A welding power source of about 40 kg is carried by two handles on its sheet-steel top. The sheet is thin, and something under it has to take the pull of each handle.

- The top is 1.5 mm steel, flat for 242 mm between the bends at its two sides.
- Each handle lies across the top and has two M6 threads, 160 mm apart and 18 mm deep, centred between the walls. The screws come from below.
- Worst case: the whole weight is jerked up by one handle, 800 N.
- The part lies inside the case, among electrical parts, and must not work loose or rust.
- 2,000 a year, two for each power source.

On its own the 1.5 mm top would give way. Each screw pulls with 400 N about 42 mm from the side wall; even if 100 mm of sheet shared it, the stress would be 400 × 42 / (100 × 1.5² / 6) = 450 MPa.

The remedy is a flat bar under the sheet, long enough to bring the load close to the walls. It is 234 mm long, about 4 mm short of the bend at each end, so it lies flat. It is 40 mm wide and 5 mm thick, with 4 mm corner radii and two 6.6 mm holes for the M6 screws.

Its ends press up on the sheet 37 mm outside the screws. The hole leaves 33.4 mm of width, so the stress there is 400 × 37 / (33.4 × 5² / 6) = 106 MPa, under half the yield of S235. It is cut by laser and zinc-plated, with no bending or threads.

The part in CadQuery (millimetres):

```python
"""Handle strap."""

import cadquery as cq

CLEARANCE = {3: 3.4, 4: 4.5, 5: 5.5, 6: 6.6, 8: 9, 10: 11, 12: 13.5, 16: 18}

STRAP, STRAP_T = (234, 40, 4), 5  # a strap under each handle
STRAP_HOLES = [(-80, 0), (80, 0)]

length, width, radius = STRAP

strap = (
    cq.Workplane("XY")
    .rect(length, width)
    .extrude(STRAP_T)
    .edges("|Z")
    .fillet(radius)
    .faces(">Z")
    .workplane(origin=(0, 0, STRAP_T))
    .pushPoints(STRAP_HOLES)
    .hole(CLEARANCE[6])
)

result = strap
```
